A fixed stud, 16 mm in diameter, carries an idler gear behind a 12 mm mild-steel wall. The wall alone is too short a seat for it. Design the piece that lengthens the seat on the gear's side.

Measured from the wall's rear face, the gear's bush starts at 14 mm and its middle is at 25 mm. The stud has a collar, 22 mm across and 2.9 mm thick, which sits between your piece and the bush. The stud is pressed in from the gear's side and runs on into the wall.

At a jam the gear pulls sideways on the stud with 3.7 kN. The wall belongs to a welded, painted head. Quantity: 300 a year.

In the wall alone, the load would act 25 mm outside a 12 mm seat. The edge pressure is then 3,700 / (16 x 12) x (4 + 6 x 25 / 12), about 320 MPa, which is beyond the yield of mild steel.

A boss 11 mm long uses the room that the collar leaves. It brings the mouth of the seat to 14 mm from the load and the seat to about 22 mm. The same sum gives about 80 MPa.

The outside is 26 mm. That leaves a 5 mm wall round the press fit and carries the whole 22 mm collar. The bore has a 0.5 mm lead-in at the gear's end, where the stud enters.

It is S235, which welds to the wall without trouble. It is drilled to 15.5 mm and parted from bar, welded on, and reamed to 16 mm together with the wall so that the two bores are in line. The wall's hole starts at 15.5 mm too; the program shows the reamed bore.

The part in FreeCAD (millimetres):

```python
"""Idler boss. Doubles the length of the stud's seat."""

import FreeCAD as App
import Part
from FreeCAD import Vector

LEAD_IN = 0.5
STUD_D = 16
IDLER_BOSS_D = 26
IDLER_BOSS_L = 11

boss = Part.makeCylinder(IDLER_BOSS_D / 2, IDLER_BOSS_L)
boss = boss.cut(Part.makeCylinder(STUD_D / 2, IDLER_BOSS_L))

lead_in_edges = [e for e in boss.Edges
                 if isinstance(e.Curve, Part.Circle)
                 and abs(e.Curve.Radius - STUD_D / 2) < 1e-6
                 and abs(e.Curve.Center.z - IDLER_BOSS_L) < 1e-6]
boss = boss.makeChamfer(LEAD_IN, lead_in_edges)

result = boss
Part.show(result)
```
